Needed: the iron core of the stator in a two-pole, 50 Hz, 750 W motor, 3,000 a year.

- Datum: the motor's axis.
- Housing: 153.0 mm bore, which must hold the core against 5.5 N·m without fasteners. The seat is 70 mm long.
- A nut inside the housing, 14 mm wide, stands at the bottom with its face 69.7 mm from the axis. The core slides past it.
- Four M5 tie rods run through at 69 mm radius, 45 degrees off the vertical.
- Rotor: 74.3 mm across, 70 mm long; air gap 0.3 to 0.4 mm.
- Flux: 3.4 mWb per pole.
- Windings: 24 slots, most of them with 39 wires of 0.95 mm and 44 of 0.67 mm, plus film insulation.
- Short duty of 15 minutes; low cost matters more than the last per cent of efficiency.

Alternating flux calls for thin sheets. With short duty and a tight cost, 0.65 mm M800-65A is good enough. The laminations are stamped and interlocked in a progressive die, and the slug from the 75 mm bore gives the rotor's lamination. The air gap is 0.35 mm.

Teeth 4.6 mm wide with parallel sides carry about 1.4 T. Each slot, from 39 to 53.5 mm radius, has 109 mm² for 43 mm² of copper, which leaves room for film and for drawing in the wires. Its mouth is 2.4 mm wide.

The outside is 153.09 mm, a press fit in the housing. Four flats, 138 mm apart, cut it back to 69 mm from the axis. The lower one clears the nut by 0.7 mm, and all four save sheet. At the flats 15.3 mm of iron remain behind the slots: 1.7 mWb / (15.3 × 70 mm²) = 1.6 T. Holes of 6.5 mm pass the tie rods.

The model, in build123d:

```python
"""Stator core."""

from math import cos, radians, sin, tan
from build123d import *

CUT, KEEP = Mode.SUBTRACT, Mode.INTERSECT
SIDES = (-1, 1)
DIAGONALS = (45, 135, 225, 315)
SHELL_R = 79
SHELL_T = 2.5
TIE_R = 69
TIE_HOLE = 6.5
STACK = 70
STATOR_BORE = 75
STATOR_FLAT = 69
SLOTS = 24
TOOTH = 4.6
SLOT_IN = 39
SLOT_OUT = 53.5
SLOT_MOUTH = 2.4
STATOR_TIGHT = 0.09


def closed(edges):
    """The face inside these edges, looking up."""
    face = Face(Wire(edges))
    return face if face.normal_at().Z > 0 else -face


def outline(*corners):
    """A polygon through corners (x, y), or (x, y, radius) where one is rounded."""
    points, runs = [Vector(c[:2]) for c in corners], []
    for i, (point, corner) in enumerate(zip(points, corners)):
        if len(corner) == 2:
            runs.append([point])
            continue
        a, b = ((points[(i + k) % len(points)] - point).normalized() for k in SIDES)
        half, r = radians(a.get_angle(b)) / 2, corner[2]
        runs.append([point + a * (r / tan(half)), point + (a + b).normalized() * (r / sin(half) - r), point + b * (r / tan(half))])
    edges = []
    for run, following in zip(runs, runs[1:] + runs[:1]):
        if len(run) == 3:
            edges.append(Edge.make_three_point_arc(*run))
        if (following[0] - run[-1]).length > 1e-6:
            edges.append(Edge.make_line(run[-1], following[0]))
    return closed(edges)


def slot_corners(r0, r1, inset=0):
    """Corners of the room between two parallel-sided teeth, from radius r0 to r1, inset from their flanks."""
    half = radians(180 / SLOTS)
    w0, w1 = (r * tan(half) - (TOOTH / 2 + inset) / cos(half) for r in (r0, r1))
    return [(r0, -w0), (r1, -w1), (r1, w1), (r0, w0)]


with BuildPart() as core:
    with BuildSketch(Plane.YZ):
        Circle(SHELL_R - SHELL_T + STATOR_TIGHT / 2)
        Rectangle(2 * STATOR_FLAT, 2 * STATOR_FLAT, mode=KEEP)
        Circle(STATOR_BORE / 2, mode=CUT)
        with PolarLocations(0, SLOTS, 180 / SLOTS):
            add(outline(*slot_corners(SLOT_IN, SLOT_OUT)), mode=CUT)
        with PolarLocations(SLOT_IN - 1, SLOTS, 180 / SLOTS):
            Rectangle(4, SLOT_MOUTH, mode=CUT)
        with PolarLocations(TIE_R, 4, DIAGONALS[0]):
            Circle(TIE_HOLE / 2, mode=CUT)
    extrude(amount=STACK / 2, both=True)

result = core.part
```
